We need the member that ties one front wheel module of a 109 kg robot into its swinging front axle.

Measure forward from the front face of the axle's cross beam, which is 50 mm high. Your part starts at that face and runs straight ahead. A tie of the same height, 30 mm wide, meets its inner side between 100 and 130 mm. The module's plate lies on top and is held by two M6 screws at 30 and 110 mm, on the part's centreline. There is no access to the inside for a spanner.

The wheel's axle is 115 mm ahead of the beam's face, 130 mm outboard of your centreline and 97 mm below mid-height. A sill kicks it with an estimated 2 kN up and 1.5 kN back. Expect splashed water. Quantity: 40 a year.

The wheel sits well to one side, so the arm is twisted as much as it is bent, which calls for a closed section. I take 50 × 30 × 2 mm S355 tube, as high as beam and tie, so all three weld flush.

Twist: 2 kN × 130 mm = 260 N·m, and 260,000 / (2 × 48 × 28 × 2) = 48 MPa of shear. Sideways bending: 1.5 kN × 130 mm over 2.9 cm³ = 67 MPa. Upward bending adds about 22 MPa at the beam. Together that is some 120 MPa beside the beam, and the twist alone gives about 4 × 48 = 190 MPa at the edge of a nut hole, against a yield of 355, even if the arm took everything alone.

The tube is sawn square to 130 mm, ending flush with the tie's front face. Two 9 mm holes in the top wall take M6 rivet nuts, since nobody can hold a nut inside. They are drilled after welding, so that heat doesn't shift them against the module's plate. Then the axle is painted against splashed water, and a push-in plug closes the arm's open front end.

CAD program (build123d, mm):

```python
"""Rocker arm. x runs ahead and z up from the tube's middle, so the beam's front face is at x = -65."""

from build123d import *

CUT = Mode.SUBTRACT
MIDDLE = [(0, 0)]
WHEELBASE = 560
FRAME_INSET = 130
PLATE_HOLES = [(FRAME_INSET, 5), (FRAME_INSET, 85), (85, FRAME_INSET), (5, FRAME_INSET)]
TUBE, TUBE_WALL, TUBE_R, RIVET_NUT_D = 30, 2, 4, 9
CROSS_X = WHEELBASE / 2 - FRAME_INSET
ROCKER_H = 50
ARM_L, ARM_X = FRAME_INSET, CROSS_X + (TUBE + FRAME_INSET) / 2
ARM_NUTS = [WHEELBASE / 2 - x - ARM_X for x, _ in PLATE_HOLES[2:]]
BOSS_HOLE = 21


def rod(d, z0, z1, at=MIDDLE, plane=Plane.XY, mode=Mode.ADD):
    with BuildSketch(plane.offset(z0)) as section:
        with Locations(*at):
            Circle(d / 2)
    extrude(section.sketch, z1 - z0, dir=plane.z_dir, mode=mode)


def holes(d, z0, z1, at=MIDDLE, plane=Plane.XY):
    rod(d, z0, z1, at, plane, CUT)


def block(length, width, z0, z1, at=MIDDLE, r=0, plane=Plane.XY, mode=Mode.ADD):
    with BuildSketch(plane.offset(z0)) as section:
        with Locations(*at):
            RectangleRounded(length, width, r) if r else Rectangle(length, width)
    extrude(section.sketch, z1 - z0, dir=plane.z_dir, mode=mode)


def pocket(length, width, z0, z1, at=MIDDLE, r=0, plane=Plane.XY):
    block(length, width, z0, z1, at, r, plane, CUT)


length = ARM_L
above = ARM_NUTS
below = ()
pivoted = False
height = ROCKER_H
wall = TUBE_WALL

with BuildPart() as tube:
    block(TUBE, height, -length / 2, length / 2, r=TUBE_R, plane=Plane.YZ)
    pocket(TUBE - 2 * wall, height - 2 * wall, -length / 2, length / 2, r=TUBE_R - wall, plane=Plane.YZ)
    if above:
        holes(RIVET_NUT_D, 0, height, [(x, 0) for x in above])
    if below:
        holes(RIVET_NUT_D, -height, 0, [(x, 0) for x in below])
    if pivoted:
        holes(BOSS_HOLE, -TUBE, TUBE, plane=Plane.XZ)

result = tube.part
```
